Design the outer cover for the end of a ball carriage. It pushes loose chips off the rail before they reach the rubber wiper, and it presses that wiper into its recess.

Heights are from the rail's foot, y from its centre. The cap behind is flat, 58 wide, from height 6 to 41. The wiper's recess is 39 wide with its top at 26.3, and the wiper stands 0.2 out of it. Two M3 button screws, 6 long, go into threads at y 24.5 and -24.5, height 27.3, and need about 5 mm of engagement. An M6 grease nipple must pass at y 0, height 30.5.

The rail is 26 wide and 23.5 high, with an 18.2 waist between heights 11 and 19. Its foot is 28 wide and stays below height 6. The plate must never touch it. Expect oil and hot chips. Quantity: 100,000 a year.

A flat part in this number is best stamped, holes and outline in one stroke, which also keeps it flat. Stainless 304 stands up to chips and oil without a coating. At 1 mm thick it leaves the M3 x 6 screws 5 mm of thread.

The cut-out follows the rail's section, hollows included, and stays more than 1 mm clear of it everywhere. Its tabs reach into the hollows to y 10.9, so they back the wiper there too.

The screw holes are 3.4, and the edge swells by 0.4 beside them to leave 1.9 mm of metal. The nipple's hole is 6.6, with a 2.4 web between it and the cut-out. All corners are rounded for the die, and tumbling takes off the burr.

The model, in CadQuery:

```python
"""Wiper plate."""

import cadquery as cq

ROW_MID = 15
ROW_PITCH = 8
ROWS = (ROW_MID - ROW_PITCH / 2, ROW_MID + ROW_PITCH / 2)
SCREW_Y, SCREW_Z = 24.5, 27.3
SCREWS = [(SCREW_Y, SCREW_Z), (-SCREW_Y, SCREW_Z)]
PORT_Z = 30.5
PLATE_T, PLATE_Y, PLATE_Z0, PLATE_Z1, PLATE_PORT, PLATE_HOLE = 1, 27.7, 6.1, 36.6, 6.6, 3.4
PLATE_CUT_Y, PLATE_WAIST, PLATE_CUT_Z, PLATE_TOE, CREST_Y, CREST, EAR, EAR_H = 14.3, 10.9, 24.8, 1.2, 17, 0.3, 0.4, 4
PLATE_HALF = [(PLATE_CUT_Y - 1.6, PLATE_CUT_Z, 1), (PLATE_CUT_Y, PLATE_CUT_Z - 1.6, 1), (PLATE_CUT_Y, ROWS[1] + 2, 0.8),
              (PLATE_WAIST, ROWS[1], 2), (PLATE_WAIST, ROWS[0], 2), (PLATE_CUT_Y, ROWS[0] - 2, 0.8),
              (PLATE_CUT_Y, PLATE_Z0 + PLATE_TOE, 0.8), (PLATE_CUT_Y + PLATE_TOE, PLATE_Z0, 0.8), (PLATE_Y, PLATE_Z0, 0.8),
              (PLATE_Y, SCREW_Z - EAR_H - 1.5, 2), (PLATE_Y + EAR, SCREW_Z - EAR_H, 2), (PLATE_Y + EAR, SCREW_Z + EAR_H, 2),
              (PLATE_Y, SCREW_Z + EAR_H + 1.5, 2), (PLATE_Y, PLATE_Z1 - CREST, 1), (CREST_Y + 1, PLATE_Z1 - CREST, 1), (CREST_Y, PLATE_Z1, 1)]
PLATE_OUTLINE = PLATE_HALF + [(-y, z, r) for y, z, r in reversed(PLATE_HALF)]

plate = cq.Workplane("YZ").polyline([(y, z) for y, z, r in PLATE_OUTLINE]).close().extrude(PLATE_T)
for y, z, r in PLATE_OUTLINE:
    plate = plate.edges("|X").edges(cq.selectors.NearestToPointSelector((PLATE_T / 2, y, z))).fillet(r)

holes = (
    cq.Workplane("YZ")
    .pushPoints(SCREWS)
    .circle(PLATE_HOLE / 2)
    .extrude(PLATE_T)
)
port = cq.Workplane("YZ").center(0, PORT_Z).circle(PLATE_PORT / 2).extrude(PLATE_T)

result = plate.cut(holes).cut(port)
```
